Inside a battery case, two rows of cells are screwed down at both ends. Design the support on the side wall that takes these screws. x is measured from the case's middle, y from its front, z from its underside, in mm.
- The wall's inside face is at x = 219.8 and is flat up to z = 114.
- A lifting pocket's flange occupies the wall up to z = 98.5.
- The rows' end flanges have their undersides at z = 116.5. M4 weld nuts, 7 square and 3.5 high, lie under them, welded to the support, at x = 213.3, y = 78, 138, 198, 243, 303 and 363. Screw tips reach down to z = 110.
- As a row is lowered, its end face passes at x = 206.8.
- Each row weighs up to 18 kg. Assume that the case floor gives no support during lifting.
- One design for both walls, 8,000 a year.

Each side carries half of two rows: 2 × 18 × 9.81 / 2 = 177 N. A plain angle in 1.2 mm DC01 is enough. Counting only the 7 mm strip behind each of six nuts, with the lever taken to the upright leg, the stress is 177 × 5.9 / (6 × 7 × 1.2² / 6) = 104 MPa, against about 140 MPa of yield.

The shelf's top is at z = 113, so the nuts meet the flanges. It is 11 mm wide: the nuts sit fully on its flat part, and its edge stays 2 mm clear of a passing row. The leg is 14 mm high and ends at z = 99, just above the pocket's flange, and is spot welded to the wall.

Holes of 4.8 mm under the nuts let the screw tips through. They are only 1.7 mm from the bend, so they are drilled after the blank is folded. The hole pattern is symmetrical about the middle of the 301 mm length, so the same stamping turns round for the other wall.

The part in FreeCAD (millimetres):

```python
"""Ledge. The angle on each side wall to which the cell rows are screwed.

Drawn for the right wall. x and z are the case's; y = 0 is the ledge's middle, 220.5 from the case's front.
"""

import math

import FreeCAD as App
import Part
from FreeCAD import Vector

CASE_W = 442
SHEET = 1.2
SHEET_R = 1.2
SIDE = CASE_W / 2
LEDGE_W, LEDGE_LEG, LEDGE_END = 11, 14, 8
CELL_H = 115
FILM = 0.5
ROW_Y = (138, 303)
ROW_PITCH = ROW_Y[1] - ROW_Y[0]
CRADLE_T = 0.8
CRADLE_FLOOR = SHEET + CRADLE_T
CELL_Z = CRADLE_FLOOR + FILM
CELL_TOP = CELL_Z + CELL_H
STRIP_GAP = 2
HOLD_Z = CELL_TOP + STRIP_GAP
PLATE_T = 3
WELD_NUT_H = 3.5
LEDGE_Z = HOLD_Z - PLATE_T - WELD_NUT_H
ROW_SCREW_X = 213.3
ROW_SCREW_PITCH = 60
M4_HOLE = 4.8
BOTH = (-1, 1)

LEDGE_HOLES = [s * ROW_PITCH / 2 + k * ROW_SCREW_PITCH for s in BOTH for k in (-1, 0, 1)]

half_length = max(LEDGE_HOLES) + LEDGE_END
x_out = SIDE - SHEET
x_in = x_out - SHEET
x_end = x_out - LEDGE_W
z_in = LEDGE_Z - SHEET
z_end = LEDGE_Z - LEDGE_LEG
bend = Vector(x_in - SHEET_R, -half_length, z_in - SHEET_R)


def on_bend(radius, angle):
    """The point of the bend at this radius and angle from +x."""
    a = math.radians(angle)
    return bend + Vector(radius * math.cos(a), 0, radius * math.sin(a))


outer = [on_bend(SHEET_R + SHEET, a) for a in (90, 45, 0)]
inner = [on_bend(SHEET_R, a) for a in (0, 45, 90)]
top_end = Vector(x_end, -half_length, LEDGE_Z)
under_end = Vector(x_end, -half_length, z_in)
leg_out = Vector(x_out, -half_length, z_end)
leg_in = Vector(x_in, -half_length, z_end)

section = Part.Wire([
    Part.LineSegment(top_end, outer[0]).toShape(),
    Part.Arc(*outer).toShape(),
    Part.LineSegment(outer[2], leg_out).toShape(),
    Part.LineSegment(leg_out, leg_in).toShape(),
    Part.LineSegment(leg_in, inner[0]).toShape(),
    Part.Arc(*inner).toShape(),
    Part.LineSegment(inner[2], under_end).toShape(),
    Part.LineSegment(under_end, top_end).toShape(),
])
ledge = Part.Face(section).extrude(Vector(0, 2 * half_length, 0))

holes = [
    Part.makeCylinder(M4_HOLE / 2, 3 * SHEET, Vector(ROW_SCREW_X, y, LEDGE_Z - 2 * SHEET))
    for y in LEDGE_HOLES
]

result = ledge.cut(holes)
Part.show(result)
```
